At every squeeze of a mortar gun, this piece must grip a smooth 8 mm steel rod of 44 HRC, push it forward with up to 1,930 N, and then slide back along it. A 5.8 mm cross pin pushes from behind, its centre 9.3 mm below the rod's axis at rest and 10.6 mm at the end of the stroke, between fork cheeks 13.6 mm apart, whose tops rise to 3.7 mm below the axis; a coil spring of 11.2 mm outside diameter presses on the front, and a fixed stop squares the piece from behind, 7.5 to 13.7 mm above the axis, where the room ends. Friction on the rod may be as low as 0.12, and 50,000 are needed yearly for 100,000 squeezes each.

A plate with a hole grips when it is pushed further off the axis than its land divided by twice the friction. Everything follows from reaching 0.12.

- The plate is 5 mm thick, but a drill relieves the back of its 8.15 mm hole to leave a 3 mm land. A 5 mm land would need a friction of 0.18.
- The tail is cranked back by 30°. The pin then pushes forward and down, and its force meets the land 14 mm below the axis: 3 / (2 x 14) = 0.11. With a straight tail it would be 0.16.
- The tail is 12 mm wide, to pass between the cheeks. Round the hole the plate widens to 21 mm.
- The top reaches 13 mm above the axis, onto the stop.

I estimate 850 MPa at the hole, so it is 42CrMo4 at 52 HRC, also harder than the rod. It is stamped, cranked and reamed before hardening, then blasted and coated with zinc flake, cured below its tempering temperature. Pickling or electroplating would let hydrogen into steel this hard, and it could crack under load.

The part in FreeCAD (millimetres):

```python
"""Drive plate."""

from math import radians, tan
import FreeCAD as App
import Part
from FreeCAD import Vector

PLATE_T, PLATE_D, PLATE_TOP, PLATE_WAIST, PLATE_TAIL_W = 5, 21, 13, -3, 12
PLATE_KNEE, CRANK, CRANK_R, CRANK_L = 4.5, 30, 10, 5.1
PLATE_HOLE, PLATE_LAND, PLATE_RELIEF = 8.15, 3, 8.5


def slope(angle):
    return tan(radians(angle))


def face(points):
    return Part.Face(Part.makePolygon(points + points[:1]))


def fillet_corners(shape, y, radius):
    """Round the upright edges that stand at y."""
    edges = [
        e for e in shape.Edges
        if all(abs(v.Y - y) < 1e-5 for v in e.Vertexes) and e.BoundBox.ZLength > PLATE_T / 2
    ]
    return shape.makeFillet(radius, edges)


r, tail_x = PLATE_D / 2, PLATE_TAIL_W / 2
side = [(r, PLATE_TOP), (r, PLATE_WAIST + 3), (tail_x, PLATE_WAIST), (tail_x, -PLATE_KNEE)]
outline = side + [(-x, y) for x, y in reversed(side)]
upper = face([Vector(x, y, 0) for x, y in outline]).extrude(Vector(0, 0, PLATE_T))
upper = fillet_corners(upper, PLATE_WAIST, 2.5)
upper = fillet_corners(upper, PLATE_WAIST + 3, 3)
upper = fillet_corners(upper, PLATE_TOP, r - 0.1)

# at y = -PLATE_KNEE the strip bends back into its tail
bend_z = PLATE_T + CRANK_R
pivot, axis = Vector(0, -PLATE_KNEE, bend_z), Vector(-1, 0, 0)
bend = face([
    Vector(-tail_x, -PLATE_KNEE, 0),
    Vector(tail_x, -PLATE_KNEE, 0),
    Vector(tail_x, -PLATE_KNEE, PLATE_T),
    Vector(-tail_x, -PLATE_KNEE, PLATE_T),
]).revolve(pivot, axis, CRANK)
tail_end = -PLATE_KNEE - CRANK_L
tail = Part.makeBox(PLATE_TAIL_W, CRANK_L, PLATE_T, Vector(-tail_x, tail_end, 0))
tail = fillet_corners(tail, tail_end, 1).rotated(pivot, axis, CRANK)

hole = Part.makeCylinder(PLATE_HOLE / 2, PLATE_T)
point = PLATE_LAND - PLATE_HOLE / 2 * slope(31)  # a 118 degree drill relieves the back
relief = face([
    Vector(0, 0, point),
    Vector(PLATE_RELIEF / 2, 0, point + PLATE_RELIEF / 2 * slope(31)),
    Vector(PLATE_RELIEF / 2, 0, PLATE_T),
    Vector(0, 0, PLATE_T),
]).revolve(Vector(0, 0, 0), Vector(0, 0, 1), 360)

result = upper.fuse(bend).fuse(tail).cut(hole).cut(relief).removeSplitter()
Part.show(result)
```
